In the slide drive of a cleanroom vehicle, two ball bearings of 22 mm outside diameter hold a ball screw axially, and this part keeps them in their block against a thrust of up to 1,080 N. The outer ring ends flush with the block's face, which is 44 mm wide and has four M3 threads in a 30 mm square about the screw's axis; a lock nut 16 mm across turns with the screw directly in front of the bearing, and a shaft coupling begins 6 mm from the face. Above the screw the face runs out into the block's roof with a radius of 8 mm, which begins 20 mm from the axis. We build 300 vehicles a year, with one such drive in each.

The cap only has to bear on the outer ring and let the lock nut turn, so a flat plate will do. It is cut by laser from stainless sheet, with no bending or machining, and passivated.

The hole is 19 mm across. That covers 1.5 mm of the outer ring all round and leaves the same gap to the nut. The outline, 39 mm square, stays inside the block's sides, and the corners have room for the four screws. Its top edge lies 19.5 mm from the axis, 0.5 mm short of the radius under the block's roof. A 42 mm square would reach 1 mm into that radius and stand 0.06 mm off the face there, so it would not lie flat on the bearing.

Thickness follows from the thrust. Across the middle, half of it acts on a lever of about 8.5 mm, and 20 mm of width remains beside the hole: 540 x 8.5/(20 x 3.04²/6) = 149 MPa. Stainless 304 yields at about 205 MPa. A sheet of 2.28 mm would see 265 MPa and bend, and the screw would then have end play.

The model, in OpenSCAD:

```openscad
// Bearing cap.

$fn = 96;

PANEL_T = 3.04;
CLEAR_3 = 3.4;
BEARING_CAP_HOLES = [for (u = [-15, 15], v = [-15, 15]) [u, v]];
eps = 0.01;

module oblong(u0, u1, v0, v1, radius) {
    translate([u0 + radius, v0 + radius])
        offset(r = radius)
            square([u1 - u0 - 2 * radius, v1 - v0 - 2 * radius]);
}

module drill(diameter, start, end, points = [[0, 0]]) {
    for (p = points)
        translate([p[0], p[1], start - eps])
            cylinder(d = diameter, h = end - start + 2 * eps);
}

difference() {
    linear_extrude(height = PANEL_T)
        oblong(-19.5, 19.5, -19.5, 19.5, 4);  // clear of the radius under the block's roof
    drill(19, 0, PANEL_T);
    drill(CLEAR_3, 0, PANEL_T, BEARING_CAP_HOLES);
}
```
